To zero an axis, a probe pushes a small pin onto the next link until it drops into a notch. This is that pin; there are six in a robot, so 7,200 a year.

Zero is the seat of the cartridge that guides it. The guide bore is 3 mm, from 10 below the seat to 1.5 above. Above that the bore is 6 mm, open at 12. A return spring, 5 mm outside and 4.3 inside, stands on the step at 1.5 and is 8 long when fitted; it pushes with less than 2 N and must not throw the pin out. The link's land is 20 below the seat, with a 90° V notch 1 mm deep. At rest the pin must clear the land by 2 mm or more. It slides along the land each time, and should repeat for years.

At 7,200 a year a headed pin is better made from wire than turned down from bar, so it is cold headed in 23MnB4, hardened for the sliding tip, and ground on shank, groove and point.

The shank is 2.96 mm, 0.04 less than its guide. The head is 5.5 mm, wide enough to cover the 5 mm spring and free in the 6 mm bore. It starts at 9.5, where the fitted spring ends, and stops 1 mm below the cartridge's mouth. The tip ends 17.7 below the seat, which leaves 2.3 mm to the land.

The point tapers to 0.8 mm at 26° a side, steeper than the notch's 45°, so only its edge touches. It sinks 0.6 mm into the V, a clear drop for the probe. A groove 2.3 mm in diameter takes a clip below the guide, which keeps the spring from throwing the pin out.

The model, in build123d:

```python
"""Gauge pin."""

import math
from bisect import bisect
from collections import namedtuple
from build123d import *

Seat = namedtuple("Seat", "plane d depth stock lead cored at", defaults=(0, 0, 0, [(0, 0)]))  # round face or bore
Recess = namedtuple("Recess", "plane length width radius depth stock at", defaults=(0, [(0, 0)]))  # flat, pocket or keyseat
Tapped = namedtuple("Tapped", "plane at d depth run_out fine", defaults=(4, 0))  # run_out: pitches of pilot hole under the thread; fine: its pitch, if not coarse
Groove = namedtuple("Groove", "plane d width depth")  # ring groove in a face
Track = namedtuple("Track", "plane r width depth half stock", defaults=(0,))  # arc slot, so many degrees to each side of the plane's first direction
Notch = namedtuple("Notch", "plane length depth")  # V groove of 90 degrees along the plane's first direction
Relief = namedtuple("Relief", "plane length radius")  # ball-ended groove along the plane's first direction; the ball's centre runs on the plane
Journal = namedtuple("Journal", "plane d depth cast lead")  # round spigot
Turned = namedtuple("Turned", "outside inside lead grooves reliefs", defaults=([], 0.5, [], []))  # steps (diameter, from, to) along z; reliefs: grooves in the bore
PITCH = {3: 0.5, 4: 0.7, 5: 0.8, 6: 1, 8: 1.25, 10: 1.5, 12: 1.75, 20: 2.5}
SLIP = 0.04


def polar(r, angle):
    return (r * math.cos(math.radians(angle)), r * math.sin(math.radians(angle)))


def corners(length, width):
    return [(i * length / 2, j * width / 2) for i, j in ((1, 1), (-1, 1), (-1, -1), (1, -1))]


GAUGE_REACH = 20
GAUGE_GAP = 2.3
GAUGE_TIP = 0.8
GAUGE_SPRING = {"wire": 0.35, "outer": 5, "active_coils": 5, "free_length": 11, "fitted_length": 8}
GAUGE_FLOOR = 1.5
GAUGE_HEAD = GAUGE_FLOOR + GAUGE_SPRING["fitted_length"]
GAUGE_PIN = Turned([((GAUGE_TIP, 3 - SLIP), GAUGE_GAP - GAUGE_REACH, -15.5), (3 - SLIP, -15.5, GAUGE_HEAD), (5.5, GAUGE_HEAD, 11)], [], 0, [(2.3, -10.6, -9.8)])  # the groove is as wide as a grinding wheel


def spun(points, plane=Plane.XY):
    """An outline of (radius, height) points, revolved about the plane's normal."""
    with BuildPart() as part:
        with BuildSketch(Plane.XZ):
            with BuildLine():
                Polyline(*points, close=True)
            make_face()
        revolve(axis=Axis.Z)
    return plane.location * part.part


def dome(points, plane):
    """The same, closed to the axis at both ends."""
    return spun([(0, points[0][1]), *points, (0, points[-1][1])], plane)


def outline(points, plane=Plane.XY, radius=0):
    with BuildSketch(plane) as sketch:
        with BuildLine():
            Polyline(*points, close=True)
        make_face()
        if radius:
            fillet(sketch.vertices(), radius)
    return sketch.sketch


def room_of(cut):
    """The metal that one machined feature takes away."""
    p = cut.plane
    if isinstance(cut, Journal):
        r, far = cut.d / 2, cut.cast / 2 + 2
        return [spun([(r - cut.lead, 0), (r, -cut.lead), (r, -cut.depth), (far, -cut.depth), (far, 0)], p)]
    if isinstance(cut, Groove):
        return [spun([(cut.d / 2 + x, y - cut.depth / 2) for x, y in corners(cut.width, cut.depth)], p)]
    if isinstance(cut, Track):
        with BuildPart() as slot:
            with BuildSketch(p.offset(-cut.depth)):
                SlotArc(Edge.make_three_point_arc(*(polar(cut.r, a) for a in (-cut.half, 0, cut.half))), cut.width)
            extrude(amount=cut.depth + cut.stock, dir=p.z_dir)
        return slot.solids()
    if isinstance(cut, Notch):
        vee = [(0, -cut.depth), (2 * cut.depth, cut.depth), (-2 * cut.depth, cut.depth)]
        return [Solid.extrude(outline(vee, Plane(p.origin - p.x_dir * cut.length / 2, p.y_dir, p.x_dir)).face(), p.x_dir * cut.length)]
    if isinstance(cut, Relief):
        with BuildPart() as groove:
            with BuildSketch():
                SlotCenterToCenter(cut.length, 2 * cut.radius)
                split(bisect_by=Plane.XZ)
            revolve(axis=Axis.X, revolution_arc=180)
        return [p.location * groove.solid()]
    places = [p.shift_origin(p.from_local_coords((*at, 0))) for at in cut.at]
    if isinstance(cut, Recess):
        with BuildPart() as pocket:
            with BuildSketch(*(q.offset(-cut.depth) for q in places)):
                if 2 * cut.radius < cut.width:
                    RectangleRounded(cut.length, cut.width, cut.radius)
                else:
                    SlotOverall(cut.length, cut.width)
            extrude(amount=cut.depth + cut.stock)
        return pocket.solids()
    r = cut.d / 2
    if isinstance(cut, Seat) and cut.lead:
        steps = [(r, -cut.depth), (r, -cut.lead), (r + cut.lead, 0)] + [(r + cut.lead, cut.stock)] * bool(cut.stock)
    elif isinstance(cut, Tapped):
        pitch = cut.fine or PITCH[cut.d]
        pilot = r - pitch / 2
        steps = [(pilot, -cut.depth - cut.run_out * pitch), (pilot, -cut.depth), (r, -cut.depth), (r, 0)]
    else:
        steps = [(r, -getattr(cut, "depth", 0)), (r, getattr(cut, "stock", 0))]
    tool = dome(steps, Plane.XY)
    return [q.location * tool for q in places]


def machine(cuts):
    """Cuts the listed features from the part being built."""
    add([room for cut in cuts.values() for room in room_of(cut)], mode=Mode.SUBTRACT, clean=False)


def contour(steps, lead, side):
    """(radius, z) along turned steps, with a chamfer on each standing corner. side: 1 outside, -1 inside."""
    ends = [[(d / 2, z) for d, z in zip(s[0] if isinstance(s[0], tuple) else (s[0], s[0]), s[1:])] for s in steps]
    points = []
    for k, ((r0, z0), (r1, z1)) in enumerate(ends):
        rise = side * (r0 - ends[k - 1][1][0]) if k else 2 * lead
        fall = side * (r1 - ends[k + 1][0][0]) if k + 1 < len(ends) else 2 * lead
        a, b = (min(lead, step / 2) if step > 0.1 else 0 for step in (rise, fall))
        points += [(r0 - side * a, z0), (r0, z0 + a)] if a else [(r0, z0)]
        points += [(r1, z1 - b), (r1 - side * b, z1)] if b else [(r1, z1)]
    return list(dict.fromkeys(points))


def turned(piece):
    """The solid of revolution of a Turned list."""
    outside, inside = contour(piece.outside, piece.lead, 1), contour(piece.inside, piece.lead, -1)
    for points, grooves in ((outside, piece.grooves), (inside, piece.reliefs)):
        for d, low, high in grooves:
            k = bisect([z for _, z in points], low)
            points[k:k] = [(points[k][0], low), (d / 2, low), (d / 2, high), (points[k][0], high)]
            points[:] = [p for p in points if points.count(p) == 1]  # a groove at a shoulder runs on down its face
    if not inside:
        return dome(outside, Plane.XY)
    if inside[0][1] > outside[0][1]:
        inside = [(0, outside[0][1]), (0, inside[0][1]), (inside[1][0], inside[0][1]), *inside[2:]]
    return spun([*outside, *inside[::-1]])


def finished(blank, *cuts):
    """A casting or turned blank with its milled and drilled features."""
    with BuildPart() as part:
        add(blank)
        for listed in cuts:
            machine(listed)
    return part.part


result = finished(turned(GAUGE_PIN))
```
